Two legs carry a 25 kg smoke fan above a robot's deck. One design should serve both sides, turned round. Heights are from the foot plate's top; "across" is fore and aft from the leg's centre line.
- Below, the leg bolts to the outside of an upright plate, 8 thick, 70 wide, 67 high, with M8 threads at ±20 across, 15 and 49 up.
- Above, it bolts to a like plate under the fan, M8 threads at ±20, 182 up, and one at 20 forward, 239 up. This plate's front edge leans forward from 269 up.
- A 20 mm high tie is welded flat on the leg's front from 167 to 187 up, and ends 15 inside the leg's outer face.
- The fan's centre of mass is 468 up; allow 3 g fore and aft.
- Outdoors, wet; 120 a year.

With 25 kg at 3 g, each leg takes about 370 N at 468 mm, or 170 N m. A flat strip would carry that fore and aft but would be limp sideways, so the leg is a channel, laser-cut from 4 mm S235 and bent: 90 wide, with 40 mm lips turned inward. Bare S235 would rust in the wet, so it is painted once the tie is welded on.

As a channel it sees about 10 MPa. Each of the four lower bolts takes some 1.6 kN, or 50 MPa of bearing pressure in the web.

With 4 mm inside bends, the web is flat for 74 mm inside, so both 70 mm plates lie fully on it. The front lip gives the tie a flat seat. The leg is 265 tall and ends 4 below the point where the upper plate leans forward.

The web has eight 9 mm holes, in pairs at ±20. One stays empty on each leg, but the pattern is symmetric, so the same piece turned round fits the other side.

The part in CadQuery (millimetres):

```python
"""Stand leg. The foot plate's top lies at z = 613, the leg's outer face at x = 0, and the front is -y."""

import cadquery as cq

CLEAR = {3: 3.4, 4: 4.5, 5: 5.5, 6: 6.6, 8: 9, 10: 11, 12: 13.5, 16: 18}
SIDES = (-1, 1)  # front, rear
BODY_T = 3
DECK_IN = 602
DECK_Z = DECK_IN + BODY_T
FOOT_T = 8
LEG_Y = 167
LEG_W = 90
LEG_LIP = 40
LEG_T = 4
LEG_TOP = 878
LEG_BOLTS = [(LEG_Y - 20, 795), (LEG_Y + 20, 795), (LEG_Y - 20, 852)]

LOW_BOLTS = [(LEG_Y + s * 20, z) for s in SIDES for z in (628, 662)]

low = DECK_Z + FOOT_T
height = LEG_TOP - low

# Bent channel, open toward -x, with an inner bend radius of LEG_T
inside = (
    cq.Workplane("XY", origin=(-LEG_LIP, 0, low))
    .box(LEG_LIP - LEG_T, LEG_W - 2 * LEG_T, height, centered=(False, True, False))
    .edges("|Z and >X")
    .fillet(LEG_T)
)
leg = (
    cq.Workplane("XY", origin=(-LEG_LIP, 0, low))
    .box(LEG_LIP, LEG_W, height, centered=(False, True, False))
    .edges("|Z and >X")
    .fillet(2 * LEG_T)
    .cut(inside)
)

# Bolt holes through the outer face
spots = sorted({(s * (y - LEG_Y), z) for y, z in LEG_BOLTS + LOW_BOLTS for s in SIDES})
holes = cq.Workplane("YZ").pushPoints(spots).circle(CLEAR[8] / 2).extrude(-LEG_T)

result = leg.cut(holes)
```
